In a robot's wrist this body carries the tool's reducer and swings 125° each way about the bend axis, round a fixed barrel of 62 mm radius whose end lies 46 mm along that axis from the wrist centre, with a bearing sleeve standing out of it to 66 mm. On that side it holds a 40 × 52 × 7 bearing from 58 mm and a 45 × 58 × 7 seal from 49.5 mm, three greased spur gears 0, 46 and 92 mm below the axis between 68 and 79 mm, a 12 mm pin for the middle one, and a 40 mm sleeve for the lowest gear's shaft that reaches in to 26 mm. On the other side the barrel's flange and the bend drive take up 86 mm radius from 35 mm out, and the forearm's tube, about 46 mm in radius, joins the barrel on the side opposite the tool at mid-swing. The reducer (110 mm pilot, eight M5 screws on a 132 mm circle) seats 128 mm below the centre, and a side arm meets the body 74 mm to the other side with four M8 screws and two 8 mm dowels, 36 mm either side of centre and 119 mm down, bringing up to 400 N·m; 1,500 a year.

A closed fork could not pass over the barrel and its projecting sleeve. The body therefore has one cheek only and slides on along the bend axis, and the side arm closes the fork afterwards.

It is sand-cast in A356, hardened to T6, then milled and bored. The gear rooms open outward to one flat face, so a single cover shuts them. The cheek's inner face leans outward for draft, from 47.5 mm at its foot, and clears the barrel's end by at least 2.8 mm, and the round tunnel over the lower shaft passes 3 mm outside the barrel.

The dowels both lie on one side of the bend axis, so they carry the torque as a couple across the 72 mm between them. Without help from the screws' grip or the far bearing, each takes 400 / 0.072 ≈ 5,600 N. In holes 12 mm deep that is 58 MPa on the aluminium, about a third of the 165 MPa at which it yields.

The bearing's seat is 0.04 mm under size, because aluminium grows away from a steel ring as it warms.

The part in CadQuery (millimetres):

```python
"""Tilting body."""

import math
import cadquery as cq

PITCH = {5: 0.8, 8: 1.25}
WASHER = 1.6
PLUG_SEAT = 18


def face_x(x, way=1, y=0, z=0):
    return cq.Plane((x, y, z), (0, 1, 0), (way, 0, 0))


def face_y(y, way=1, x=0, z=0):
    return cq.Plane((x, y, z), (1, 0, 0), (0, way, 0))


def face_z(z, way=1, x=0, y=0):
    return cq.Plane((x, y, z), (1, 0, 0), (0, 0, way))


def polar(r, angle):
    return r * math.cos(math.radians(angle)), r * math.sin(math.radians(angle))


def circle_of(count, d, start=0):
    return [polar(d / 2, start + k * 360 / count) for k in range(count)]


def pad(plane, w, h, height, corner=11):
    """An oblong floor, cleared to this height."""
    return cq.Workplane(plane).sketch().rect(w, h).vertices().fillet(corner).finalize().extrude(height)


def seat(plane, d, height, lead=0):
    """A round floor; with a lead-in, an H7 bore."""
    tool = cq.Workplane(plane).circle(d / 2).extrude(height)
    if lead:
        start = plane.toWorldCoords((0, 0, height - lead))
        tool = tool.union(cq.Workplane(obj=cq.Solid.makeCone(d / 2, d / 2 + lead, lead, start, plane.zDir)))
    return tool


def holes(plane, spots, d, depth, drill, drilled_depth):
    """Blind holes, finished to one depth and drilled to another."""
    drilled = cq.Workplane(plane).pushPoints(spots).circle(drill / 2).extrude(-drilled_depth)
    return drilled.union(cq.Workplane(plane).pushPoints(spots).circle(d / 2).extrude(-depth))


def engaged(length, grip, washer):
    return length - grip - washer


def tapped(plane, m, length, grip, spots, washer=0):
    """Threaded holes for these bolts. grip: what the screws clamp, without their captive washer"""
    pitch = PITCH[m]
    depth = math.ceil(engaged(length, grip, washer) + 2 * pitch)
    return holes(plane, spots, m, depth, m - pitch, depth + math.ceil(2 * pitch))


FLANGE_DISTANCE = 175
STOCK, DRAFT = 3, 1.5  # on castings
DOWEL_PRESS = 0.02
P7 = 0.04
REAMING = 0.2
SUPPORT_BEARING_D, SUPPORT_BEARING_WIDTH = 52, 7  # 6808
BEND_SEAL_D, BEND_SEAL_WIDTH = 58, 7
REDUCER_FLANGE_TO, REDUCER_PILOT = 37, 110
REDUCER_BOLTS = (5, 30, 20, circle_of(8, 132, 22.5))  # m, length, grip, spots


def tip_d(gear):
    module, teeth = gear
    return module * (teeth + 2)


def between_centres(a, b):
    return a[0] * (a[1] + b[1]) / 2


HEAD_NEAR = 46
CARTRIDGE_D = 40
BEND_SEAL_Y = 49.5
SUPPORT_Y = 58
GEAR_FLOOR = 67
CROSS_GEAR, IDLER = (2, 20), (2, 26)  # module, teeth
IDLER_DROP = between_centres(CROSS_GEAR, IDLER)
CROSS_DROP = 2 * IDLER_DROP
TOOL_FLANGE_THICKNESS = 10
TWIST_SEAT_Z = -FLANGE_DISTANCE + TOOL_FLANGE_THICKNESS + REDUCER_FLANGE_TO
SKIRT_R, SKIRT_TOP, TUNNEL_R = 73, -112, 27
SIDE_HALF, SIDE_IN, SIDE_OUT, SIDE_TOP = 48, 47.5, 83, 58
COVER_BOLTS = (5, 12, 4, [(-18, -44), (18, -44), (-36, 8), (36, 8), (-37, 104), (37, 104)])
TONGUE_Y, TONGUE_HALF, TONGUE_TOP = -74, 46, -93
TONGUE_BOLTS = (8, 40, 22, [(-34, -103), (34, -103), (-11, -113), (11, -113)], WASHER)
TONGUE_DOWELS, TONGUE_DOWEL = [(-36, -119), (36, -119)], (8, 24)  # they line the fork up and carry the bend torque
TWIST_PORT = face_x(-34, -1, 0, -100)  # into the twist reducer's mitre room, from a notch in the back of the skirt


def drafted(u0, u1, v0, v1, r, z, height, draft):
    """A drafted block on a rounded oblong."""
    return (
        cq.Workplane("XY", origin=((u0 + u1) / 2, (v0 + v1) / 2, z))
        .sketch().rect(u1 - u0, v1 - v0).vertices().fillet(r).finalize()
        .extrude(height, taper=draft)
    )


def revolved(points, r, plane="XZ"):
    """Corners (radius, height) turned about Z, with the upper outer corner rounded."""
    profile = cq.Sketch().polygon([*points, points[0]]).vertices(">(1,1,0)").fillet(r)
    return cq.Workplane(plane).placeSketch(profile).revolve(360, (0, 0), (0, 1))


def tilting_body_casting():
    sole = TWIST_SEAT_Z - STOCK
    tunnel_top = TUNNEL_R - CROSS_DROP
    side = drafted(-SIDE_HALF, SIDE_HALF, SIDE_IN, SIDE_OUT + 5.5, 7, sole, SIDE_TOP + 5 - sole, 1.1)
    side_outline = (
        cq.Workplane("XZ", origin=(0, 100, 0))
        .polyline([(-60, sole), (60, sole), (60, 16), (25, SIDE_TOP), (-25, SIDE_TOP), (-60, 16)]).close()
        .extrude(60)
        .edges("|Y").edges(">Z").fillet(14)
    )
    skirt = revolved([(0, sole), (SKIRT_R, sole), (SKIRT_R - 1, SKIRT_TOP), (TUNNEL_R + 4, -90), (0, -90)], 5)
    tunnel = (
        cq.Workplane("XZ", origin=(0, 60, 0))
        .polyline([(-TUNNEL_R - 3, -120), (TUNNEL_R + 3, -120), (TUNNEL_R + 1, tunnel_top), (-1 - TUNNEL_R, tunnel_top)]).close()
        .extrude(60)
        .edges("|Y").edges(">Z").fillet(25)
    )
    tunnel_end = revolved([(0, -120), (TUNNEL_R + 2, -120), (TUNNEL_R, tunnel_top - 1), (0, tunnel_top - 1)], 24, "YZ")
    tongue = drafted(-TONGUE_HALF, TONGUE_HALF, TONGUE_Y - 4, -12, 5, sole, TONGUE_TOP - sole, DRAFT)

    # the inside corners between the side and the skirt are rounded
    return (
        side.intersect(side_outline)
        .union(skirt)
        .edges(cq.selectors.BoxSelector((-60, 45, sole + 1), (60, 80, -92))).fillet(3)
        .union(tunnel)
        .union(tunnel_end)
        .union(tongue)
    )


casting = tilting_body_casting()

# reducer side
part = (
    casting
    .cut(pad(face_z(TWIST_SEAT_Z, -1), 170, 190, STOCK))  # reducer face
    .cut(seat(face_z(TWIST_SEAT_Z + 5.5, -1), REDUCER_PILOT, 5.5, 0.5))  # reducer pilot
    .cut(seat(face_z(-CROSS_DROP, -1), 43, -TWIST_SEAT_Z - CROSS_DROP - 5))  # mitre room
    .cut(tapped(face_z(TWIST_SEAT_Z, -1), *REDUCER_BOLTS))  # reducer screws
    # A key slot in a rim. With the axis at zero, a gauge key enters this slot and its mate across the joint
    .cut(pad(face_z(TWIST_SEAT_Z + 5, -1, -(67 + 77) / 2), 77 - 67, 6, 5, 2.5))
)

# gear side
part = (
    part
    .cut(pad(face_y(SIDE_OUT, 1, 0, -35), 120, 220, 9))  # cover face
    .cut(seat(face_y(GEAR_FLOOR, 1, 0, -IDLER_DROP), tip_d(IDLER) + 6, SIDE_OUT - GEAR_FLOOR))  # idler room
    .cut(seat(face_y(GEAR_FLOOR), 56, SIDE_OUT - GEAR_FLOOR))  # upper gear room
    .cut(seat(face_y(HEAD_NEAR, 1, 0, -CROSS_DROP), 47, SIDE_OUT - HEAD_NEAR))  # lower gear room
    .cut(seat(face_y(GEAR_FLOOR - 3), 48, 3))  # way for the cartridge
    .cut(seat(face_y(0, 1, 0, -CROSS_DROP), CARTRIDGE_D, HEAD_NEAR, 0.5))  # cartridge bore
    .cut(seat(face_y(SIDE_IN, 1, 0, -IDLER_DROP), 12, GEAR_FLOOR - SIDE_IN))  # idler pin
    .cut(tapped(face_y(SIDE_OUT), *COVER_BOLTS))  # cover screws
)

# cheek side, bend bearing and grease port
dowel_d, dowel_depth = TONGUE_DOWEL[0] - DOWEL_PRESS, TONGUE_DOWEL[1] / 2
part = (
    part
    .cut(pad(face_y(TONGUE_Y, -1, 0, -110), 110, 60, 5))  # cheek face
    .cut(seat(face_y(BEND_SEAL_Y + BEND_SEAL_WIDTH, -1), BEND_SEAL_D, BEND_SEAL_WIDTH + 0.5, 2))  # seal seat
    .cut(seat(face_y(SUPPORT_Y + SUPPORT_BEARING_WIDTH, -1), SUPPORT_BEARING_D - P7, SUPPORT_Y - BEND_SEAL_Y, 0.5))  # support bearing seat
    .cut(holes(face_y(TONGUE_Y, -1), TONGUE_DOWELS, dowel_d, dowel_depth, dowel_d - REAMING, dowel_depth + 2))  # dowels
    .cut(tapped(face_y(TONGUE_Y, -1), *TONGUE_BOLTS))  # cheek screws
    .cut(pad(face_x(-34, -1, 0, -100 + 4), PLUG_SEAT, PLUG_SEAT + 8, 36, 6))  # plug seat
    .cut(cq.Workplane(TWIST_PORT).circle(10 / 2).extrude(-14))  # grease port, M10 x 1
)

result = part
```
